- Purpose: to stop the lifting head of a pallet stopper from turning about its piston rod.
- It stands on the flat top of a cast aluminium cover, 42.5 mm from the piston rod's axis, in an M12 × 1.5 hole tapped 20 mm deep. Heights count from that top.
- A fork on the head, 13 mm high, slides along it. The fork's underside travels from 5 to 45 mm. Its slot opens outward, is cut to suit a round shank of up to 18 mm and has a 1 mm chamfer along its lower edge.
- A round skirt on the head, 28 mm in radius about the piston rod, comes down to 2 mm.
- Worst load: 1,250 N sideways at 51.5 mm, when a pallet strikes off centre.
- Users move it to another hole to turn the head, working from above with hand tools.
- Dusty hall, greased at assembly. Nothing may stand higher than 100 mm.
- 1,500 are made each year.

A sideways blow of 1,250 N at 51.5 mm tips the rod with 64 N m, too much for a bare M12 stud in aluminium. I give it a foot 25 mm across that bears on the cover, so preload carries the moment. The foot needs about 16.5 kN to stay seated; 55 N m should give 23 kN. It also clears the skirt by 2 mm.

The shank is 16 mm nominal and 60 mm high, so the raised fork, whose top is at 58 mm, stays fully engaged. Just above the foot the stress is 1,250 × 48 / 395 = 152 MPa before the notch effect. A 2 mm root radius keeps that effect small, and tempered 42CrMo4 leaves a margin.

Foot, shank and stud are turned in one piece, then the shank is ground and hard chromed for the sliding fork. An 8 mm hexagon socket in the top lets a plain key move it from above. The foot does not pass the fork's slot, so the user first turns the air off, vents both sides of the piston and lifts the head about 20 mm by hand; the stud then comes clear of its hole.

The model, in CadQuery:

```python
"""Guide rod. Origin under the foot, which the stud's preload keeps seated when a pallet strikes off centre."""

from math import cos, radians, sin, tan
import cadquery as cq

SLIP_FIT = 0.1  # off the shank, so that the fork slides freely
EDGE = 0.5
DRILL_POINT = 140
M12_FINE = (12, 1.5, 10.5)
RELIEF_DEPTH = 1.1
GUIDE_D, GUIDE_L, GUIDE_STUD_L, GUIDE_NECK_W = 16, 60, 17.5, 2.5
GUIDE_FOOT_D, GUIDE_FOOT_H, GUIDE_ROOT_R = 25, 3.5, 2
GUIDE_KEY, GUIDE_KEY_H, GUIDE_KEY_DRILL_D, GUIDE_KEY_DRILL_H = 8, 8, 8.2, 11  # for an ISO 2936 hexagon key


def stepped_hole(*steps, lead=EDGE, point=False):
    """A hole from z = 0 down through (diameter, depth) steps, with a lead-in, and a flat floor or a drill's point."""
    points, top = [(0, 0), (steps[0][0] / 2 + lead, 0)], lead
    for d, depth in steps:
        points += [(d / 2, -top)] * bool(top) + [(d / 2, -depth)]
        top = depth
    tip = point * steps[-1][0] / 2 / tan(radians(DRILL_POINT / 2))
    points.append((0, -top - tip))
    return cq.Workplane("XZ").polyline(points).close().revolve(360, (0, 0, 0), (0, 1, 0))


def hex_socket(key, depth):
    """The room for a hexagon key, from z = 0 down."""
    corner_r = key / 2 / cos(radians(30))
    corners = [(corner_r * cos(radians(a)), corner_r * sin(radians(a))) for a in range(0, 360, 60)]
    return cq.Workplane("XY").polyline(corners).close().extrude(-depth)


d = GUIDE_D - SLIP_FIT
stud_r = M12_FINE[0] / 2
neck_r = stud_r - RELIEF_DEPTH

guide = (
    cq.Workplane("XZ")
    .moveTo(0, -GUIDE_STUD_L)
    # stud and neck
    .lineTo(stud_r - RELIEF_DEPTH, -GUIDE_STUD_L)
    .lineTo(stud_r, -GUIDE_STUD_L + RELIEF_DEPTH)
    .lineTo(stud_r, -GUIDE_NECK_W)
    .lineTo(neck_r, -GUIDE_NECK_W)
    .lineTo(neck_r, 0)
    # foot
    .lineTo(GUIDE_FOOT_D / 2, 0)
    .lineTo(GUIDE_FOOT_D / 2, GUIDE_FOOT_H - EDGE)
    .lineTo(GUIDE_FOOT_D / 2 - EDGE, GUIDE_FOOT_H)
    .lineTo(d / 2 + GUIDE_ROOT_R, GUIDE_FOOT_H)
    # shank
    .tangentArcPoint((d / 2, GUIDE_FOOT_H + GUIDE_ROOT_R), relative=False)
    .lineTo(d / 2, GUIDE_L - EDGE)
    .lineTo(d / 2 - EDGE, GUIDE_L)
    .lineTo(0, GUIDE_L)
    .close()
    .revolve(360, (0, 0, 0), (0, 1, 0))
)

drilling = stepped_hole((GUIDE_KEY_DRILL_D, GUIDE_KEY_DRILL_H), lead=2 * EDGE, point=True)
guide = (
    guide
    .cut(drilling.translate((0, 0, GUIDE_L)))
    .cut(hex_socket(GUIDE_KEY, GUIDE_KEY_H).translate((0, 0, GUIDE_L)))
)

result = guide
```
